Upright wall that screens a 13.56 MHz matching unit's electronics tunnel from its right RF bay and carries 2.4 kg of drives and fans; 300 a year, in air at 15 to 40 °C. With x from the centre plane, y rearward from mid-depth and z from the cover's outer face, it stands at x 130 between panels at y ±144, cover at z 2 and base plate at z 180, but behind y -45 a roof at z 138 caps it, below a live strap at z 153.5. It takes capacitors with 24 mm necks at z 44, y 15 (earthed) and -77 (550 V peak), M4 on 52 mm circles; a motor box, M4 at y -114.5 and 52.5, z 16 and 56; 60 mm fans at y -46 and 16, z 102; a thermostat at y 80, z 44; cable bars at y -120 and 72, z 78; and a 44 mm detector at z 108.5, whose 18 mm tongue crosses at y -121.

One sheet of 2 mm aluminium 5052-H32, punched and folded, can be both screen and carrier. Its flanges all turn into the RF bay and reach x 152, so the tunnel face stays flat for the fans and the motor box.

Behind y -45 the wall steps down to a flange under the roof, 15.5 mm below the live strap.

The earthed capacitor's neck passes a 25 mm hole. The live one gets 36 mm, which leaves 6 mm of air round its neck. Each fan blows through eight 14 mm holes on a 43 mm circle, because one large opening would leave a gap in the screen.

A notch 20 mm high lets the detector's tongue through with 1 mm on either side, and the front flange is interrupted to stay 2 mm clear of the detector's body. Three 6 mm holes in the lower flange let a key reach the roof screws. A conductive conversion coat keeps the seams closed to RF.

The part in CadQuery (millimetres):

```python
"""Right wall. Side of the tunnel. It carries capacitors and fans, steps down under the output strap and is notched for the detector's tongue."""

import math

import cadquery as cq

DEPTH = 292
HEIGHT = 185
SHEET = 2
PLATE = 5
FLANGE = 18
BACK = DEPTH / 2
CEILING = HEIGHT - PLATE
BEND = 2 * SHEET
WEB_Y, WEB_Z = BACK - SHEET - BEND, SHEET + BEND
KEY_HOLE = 6
CLEAR = {2: 2.4, 2.5: 2.9, 3: 3.4, 4: 4.5, 5: 5.5, 6: 6.6}
CLINCH = {3: 4.2, 4: 5.4}  # holes for self-clinching nuts and standoffs
TUNNEL_X = 130
ROOF_Z = 140
LIP_Z = 163
STEP_Y = -45
TIE_BAR_YZ = [(-120, 78), (72, 78)]
THERMOSTAT_D = 16
THERMOSTAT_PITCH = 28
THERMOSTAT_YZ = (80, 44)
FAN_PITCH = 50
FAN_YS = (-46, 16)
FAN_Z = 102
FAN_PORT, FAN_PORT_PCD = 14, 43
INPUT_Z = 108.5
DETECTOR = 44
DETECTOR_DEPTH = 22
TONGUE_WIDTH = 18
DRIVE_Z, LOAD_Y, TUNE_Y, DRIVE_PORT = 44, 15, -77, 36
CAP_PCD = 52
EARTH_RING_BORE = 25
BOX_HALF = 74


def around(places, points):
    return [(x + dx, y + dy) for x, y in places for dx, dy in points]


def square(pitch):
    return [(x * pitch / 2, y * pitch / 2) for x in (-1, 1) for y in (-1, 1)]


def ring(diameter, count, start=0):
    angles = [math.radians(start + i * 360 / count) for i in range(count)]
    return [(diameter / 2 * math.cos(a), diameter / 2 * math.sin(a)) for a in angles]


# holes in the flanges
WALL_X = 141
WALL_TOP = [(144.5, -118.5), (144.5, -57)]
WALL_FRONT = [(WALL_X, 17.5), (WALL_X, 68), (WALL_X, 141), (143.5, 156)]
WALL_REAR = [(WALL_X, z) for z in (20, 70, 120)]
KEY_HOLES = [(WALL_X, y) for y in (-26, 62, 100)]  # for the roof screws' key; the last takes a cover pin
WALL_COVER = [(WALL_X, y) for y in (-114, -38, 38, 114)]

# holes in the web, as (y, z)
DRIVES = [(LOAD_Y, DRIVE_Z), (TUNE_Y, DRIVE_Z)]
CAP_HOLES = ring(CAP_PCD, 4, 45)
BOXES = [((LOAD_Y + TUNE_Y) / 2, DRIVE_Z)]
BOX_HOLES = [(side * (BOX_HALF + 9.5), z) for z in (-28, 12) for side in (-1, 1)]
THERMOSTAT_HOLES = ring(THERMOSTAT_PITCH, 2, 90)
FANS = [(y, FAN_Z) for y in FAN_YS]
FAN_PORTS = around(FANS, ring(FAN_PORT_PCD, 8, 22.5))


def flange(start, out, run, length=FLANGE + 4, t=SHEET):
    """A square bend of inside radius t and its leg, towards +X; start is where the sheet's outer face ends."""
    normal = cq.Vector(*out).cross(cq.Vector(1, 0, 0))
    s = math.sqrt(0.5)
    return (
        cq.Workplane(cq.Plane(origin=start, xDir=out, normal=normal.toTuple()))
        .moveTo(0, 0)
        .threePointArc((2 * t * s, 2 * t - 2 * t * s), (2 * t, 2 * t))
        .lineTo(2 * t, length)
        .lineTo(t, length)
        .lineTo(t, 2 * t)
        .threePointArc((t * s, 2 * t - t * s), (0, t))
        .close()
        .extrude(run)
    )


face, low, rail_y = TUNNEL_X, ROOF_Z - SHEET - BEND, SHEET + FLANGE + 0.5 - BACK
notch = TONGUE_WIDTH / 2 + 1
notch_y = SHEET + DETECTOR_DEPTH + 3 - BACK

wall = (
    cq.Workplane("YZ", origin=(face, 0, 0))
    .polyline([
        (-WEB_Y, WEB_Z),
        (WEB_Y, WEB_Z),
        (WEB_Y, low),
        (STEP_Y + BEND, low),
        (STEP_Y + BEND, low - SHEET),
        (STEP_Y, low - SHEET),
        (STEP_Y, CEILING - BEND),
        (rail_y, CEILING - BEND),
        (rail_y, LIP_Z),
        (-WEB_Y, LIP_Z),
        (-WEB_Y, INPUT_Z + notch),
        (notch_y, INPUT_Z + notch),
        (notch_y, INPUT_Z - notch),
        (-WEB_Y, INPUT_Z - notch),
    ])
    .close()
    .extrude(SHEET)
)

for points, diameter in (
    (around(FANS, square(FAN_PITCH)) + around(BOXES, BOX_HOLES), CLINCH[4]),
    (around([THERMOSTAT_YZ], THERMOSTAT_HOLES), CLINCH[3]),
    (TIE_BAR_YZ + around(DRIVES, CAP_HOLES), CLEAR[4]),
    (DRIVES[:1], EARTH_RING_BORE),
    (DRIVES[1:], DRIVE_PORT),
    ([THERMOSTAT_YZ], THERMOSTAT_D + 0.5),
    (FAN_PORTS, FAN_PORT),
):
    wall = wall.pushPoints(points).circle(diameter / 2).cutBlind(SHEET)

wall = (
    wall
    .union(flange((face, rail_y, CEILING - BEND), (0, 0, 1), STEP_Y - rail_y))
    .union(flange((face, STEP_Y + BEND, low), (0, 0, 1), WEB_Y - STEP_Y - BEND))
    .union(flange((face, -rail_y, WEB_Z), (0, 0, -1), -2 * rail_y))
    .union(flange((face, WEB_Y, low), (0, 1, 0), low - WEB_Z))
)
for bottom, top in ((WEB_Z, INPUT_Z - DETECTOR / 2 - SHEET), (INPUT_Z + DETECTOR / 2 + SHEET, LIP_Z)):
    wall = wall.union(flange((face, -WEB_Y, bottom), (0, -1, 0), top - bottom))

for plane, origin, points, diameter, depth in (
    ("XY", (0, 0, HEIGHT), WALL_TOP, CLINCH[4], -2 * PLATE),
    ("XZ", (0, -BACK, 0), WALL_FRONT, CLINCH[4], -2 * PLATE),
    ("XZ", (0, BACK, 0), WALL_REAR, CLINCH[4], 2 * PLATE),
    ("XY", (0, 0, 0), WALL_COVER, CLINCH[3], 2 * PLATE),
    ("XY", (0, 0, ROOF_Z - 2 * SHEET), KEY_HOLES, CLEAR[4], 2 * PLATE),
    ("XY", (0, 0, 0), KEY_HOLES, KEY_HOLE, 2 * PLATE),
):
    drills = cq.Workplane(plane, origin=origin).pushPoints(points).circle(diameter / 2).extrude(depth)
    wall = wall.cut(drills)

result = wall
```
